Middle body of a fanless servo motor, 97 mm square like the castings at its ends, which stand 114 mm apart. It holds the stator and sheds its heat. Datum: front face and axis; angles from one side's middle.
- Stator: 86 mm across, 80 long, starting at 23. A 2 mm key at 337.5° stands 1 mm out of it. Peak torque 18.5 N m; housing 95 °C, iron 100 °C.
- A winding cover 83.4 mm across lies ahead of the stator.
- Both castings centre on 90 js7 pilots, 6.5 long, with O-rings.
- Front: four M4 screws at radius 51, at 34° and every 90°, reaching 11.5 in.
- Rear: four M4 at radius 51.7, at 54, 126, 234 and 306°, reaching 11 in; a 3 mm dowel at 36°, 5 deep.
- Four M8 x 25 mounting screws on a 115 mm circle, at the corners, enter from behind the front casting.
- 2,000 a year.

The section hardly changes over 114 mm, so this is a sawn extrusion in 6063-T6, which conducts heat well and comes with the key groove in it. Two shallow grooves run along each of two opposite sides.

The stator's seat is bored to 85.9 mm, 0.1 under the stator. Heat takes 86 × (23.4 × 75 − 12 × 80) × 10⁻⁶ = 0.07 mm of that, so 0.03 mm still grips. The groove, 2.2 mm wide, lets the key take the peak torque: 18.5 / 0.043 = 430 N. The stator stops on a shoulder of 84.4 mm, which clears the winding cover. An undercut there lets the stator's sharp edge down.

Both ends are bored to 90 H7, 7 mm deep, with a lead-in for the O-ring. The front corners are turned down to 111 mm, and four scoops 16 mm wide run 40.5 mm back, long enough for an M8 x 25 to go in straight. They leave 5.5 mm of wall to the stator and 3.5 mm at the pilot.

CAD program (CadQuery, mm):

```python
"""Housing. Its front face lies at z = 13.5, and z runs to the rear."""

import math
import cadquery as cq

FRAME = 97
FLANGE_T = 13.5
SEAM_Z = 127.5  # housing to rear shield
CORNER_D = 119
EDGE_R, EDGE_BREAK = 1, 0.4
RELIEF_D = 111
RELIEF_END = 99.5
RUNOUT_R = 9
SCOOP_D = 16  # room for the head of an M8 mounting bolt
SCOOP_R = 56.5
SCOOP_END = 54
SIDE_GROOVE_Y = 22
SIDE_GROOVE_W = 9
SIDE_GROOVE_FLOOR = 7
SIDE_GROOVE_DEPTH = 1.5
LEAD_IN = 0.5
CORNERS = (45, 135, 225, 315)
M4_CORE = 3.3
TIE_R = 51
TIE_ANGLES = [corner - 11 for corner in CORNERS]
TIE_THREAD, TIE_DRILL = 14, 18
REAR_TIE_R = 51.7
REAR_TIE_ANGLES = [middle + side * 36 for middle in (90, 270) for side in (-1, 1)]
DOWEL_D, DOWEL_L, DOWEL_ANGLE = 3, 10, 36
DOWEL_TIGHT = 0.02
DOWEL_REAM = DOWEL_L / 2
DOWEL_DRILL = 6.5
PILOT_BORE = 90
PILOT_DEPTH = 7
STATOR_D = 86
SHRINK = 0.1  # the least by which the housing's bore is under the stator; 0.03 is left with the housing at 95 C and the iron at 100 C
STATOR_STOP_D, EXTRUDED_BORE = 84.4, 83
STACK_Z = 36.5
STATOR_KEY = 2
STATOR_KEY_ANGLE = 7.5
KEY_GROOVE_PLAY = 0.2
KEY_GROOVE_DEPTH = 1.3
KEY_GROOVE_R = 0.4
POWER_ANGLE = 330
UNDERCUT_W, UNDERCUT = 1.5, 0.3


def polar(r, angle):
    return r * math.cos(math.radians(angle)), r * math.sin(math.radians(angle))


def around(r, angles, z=0):
    return [(*polar(r, angle), z) for angle in angles]


def turned(profile):
    """A solid turned about z from corners (r, z)."""
    return cq.Workplane("XZ").polyline(profile).close().revolve(360, (0, 0, 0), (0, 1, 0))


def side_groove(side, y):
    """Corners of a groove in the side x = side * FRAME / 2, run out 2 beyond it."""
    flank = (SIDE_GROOVE_W - SIDE_GROOVE_FLOOR) / 2 / SIDE_GROOVE_DEPTH
    floor, mouth = SIDE_GROOVE_FLOOR / 2, SIDE_GROOVE_FLOOR / 2 + flank * (SIDE_GROOVE_DEPTH + 2)
    inner, outer = side * (FRAME / 2 - SIDE_GROOVE_DEPTH), side * (FRAME / 2 + 2)
    return [(outer, y - side * mouth), (outer, y + side * mouth), (inner, y + side * floor), (inner, y - side * floor)]


SIDE_GROOVES = [(side, y) for side in (1, -1) for y in (SIDE_GROOVE_Y, -SIDE_GROOVE_Y)]


def blind_hole(d, core, thread, drill, z, way):
    """A tapped or reamed hole from the face at z, along way (1 or -1), ending in the drill's point."""
    profile = [(0, 0), (d / 2, 0), (d / 2, thread), (core / 2, thread), (core / 2, drill), (0, drill + 0.18 * core)]
    return turned([(r, z + way * depth) for r, depth in profile])


def pilot_bore(z, way):
    """The bore for a pilot, with a lead-in of 27 degrees for its O-ring."""
    r = PILOT_BORE / 2
    return [(r + LEAD_IN, z), (r, z + way * 2 * LEAD_IN), (r, z + way * PILOT_DEPTH)]


def bore(profile):
    """The room inside a turned profile."""
    return turned([(0, profile[0][1]), *profile, (0, profile[-1][1])])


STATOR_SEAT_R = (STATOR_D - SHRINK) / 2
HOUSING_FRONT_BORE = [*pilot_bore(FLANGE_T, 1), (STATOR_STOP_D / 2, FLANGE_T + PILOT_DEPTH), (STATOR_STOP_D / 2, STACK_Z)]
HOUSING_REAR_BORE = [*pilot_bore(SEAM_Z, -1), (STATOR_SEAT_R + LEAD_IN, SEAM_Z - PILOT_DEPTH), (STATOR_SEAT_R, SEAM_Z - PILOT_DEPTH - 2 * LEAD_IN), (STATOR_SEAT_R, STACK_Z)]
STATOR_UNDERCUT = (STACK_Z, STACK_Z + UNDERCUT_W)  # lets the sharp edge of the first sheet down onto its shoulder

length = SEAM_Z - FLANGE_T
front = cq.Workplane("XY", origin=(0, 0, FLANGE_T))

# The square of the frame, with its corners cut to a circle.
housing = (
    front.rect(FRAME, FRAME).extrude(length)
    .intersect(front.circle(CORNER_D / 2).extrude(length))
    .edges("|Z").fillet(EDGE_R)
    .faces(">Z").edges().chamfer(EDGE_BREAK)
)
for side, y in SIDE_GROOVES:
    housing = housing.cut(front.polyline(side_groove(side, y)).close().extrude(length))

# The inside of the extrusion, with the groove for the stator's key.
key_reach = STATOR_D / 2 + KEY_GROOVE_DEPTH
key_groove = (
    front.center(key_reach / 2, 0)
    .rect(key_reach, STATOR_KEY + KEY_GROOVE_PLAY)
    .extrude(length)
    .edges("|Z").fillet(KEY_GROOVE_R)
    .rotate((0, 0, 0), (0, 0, 1), POWER_ANGLE + STATOR_KEY_ANGLE)
)
housing = housing.cut(front.circle(EXTRUDED_BORE / 2).extrude(length)).cut(key_groove)

outer = RELIEF_D / 2 + RUNOUT_R
runout_x, runout_z = polar(RUNOUT_R, 135)
relief = (
    cq.Workplane("XZ")
    .moveTo(RELIEF_D / 2, FLANGE_T)
    .lineTo(outer + 1, FLANGE_T)
    .lineTo(outer + 1, RELIEF_END + RUNOUT_R)
    .lineTo(outer, RELIEF_END + RUNOUT_R)
    .threePointArc((outer + runout_x, RELIEF_END + runout_z), (RELIEF_D / 2, RELIEF_END))
    .close()
    .revolve(360, (0, 0, 0), (0, 1, 0))
)
housing = housing.cut(relief)

scoop_top = SCOOP_END - SCOOP_D / 2
scoop = (
    front.circle(SCOOP_D / 2).extrude(scoop_top - FLANGE_T)
    .union(cq.Workplane("XY", origin=(0, 0, scoop_top)).sphere(SCOOP_D / 2))
    .translate((SCOOP_R, 0, 0))
)
for corner in CORNERS:
    housing = housing.cut(scoop.rotate((0, 0, 0), (0, 0, 1), corner))

for profile in (HOUSING_FRONT_BORE, HOUSING_REAR_BORE):
    housing = housing.cut(bore(profile))
housing = housing.cut(bore([(STATOR_SEAT_R + UNDERCUT, z) for z in STATOR_UNDERCUT]))

tie_hole = blind_hole(4, M4_CORE, TIE_THREAD, TIE_DRILL, FLANGE_T, 1)
for place in around(TIE_R, TIE_ANGLES):
    housing = housing.cut(tie_hole.translate(place))
rear_tie_hole = blind_hole(4, M4_CORE, TIE_THREAD, TIE_DRILL, SEAM_Z, -1)
for place in around(REAR_TIE_R, REAR_TIE_ANGLES):
    housing = housing.cut(rear_tie_hole.translate(place))
dowel_hole = blind_hole(DOWEL_D - DOWEL_TIGHT, DOWEL_D - 0.2, DOWEL_REAM, DOWEL_DRILL, SEAM_Z, -1)
housing = housing.cut(dowel_hole.translate((*polar(REAR_TIE_R, DOWEL_ANGLE), 0)))

result = housing
```
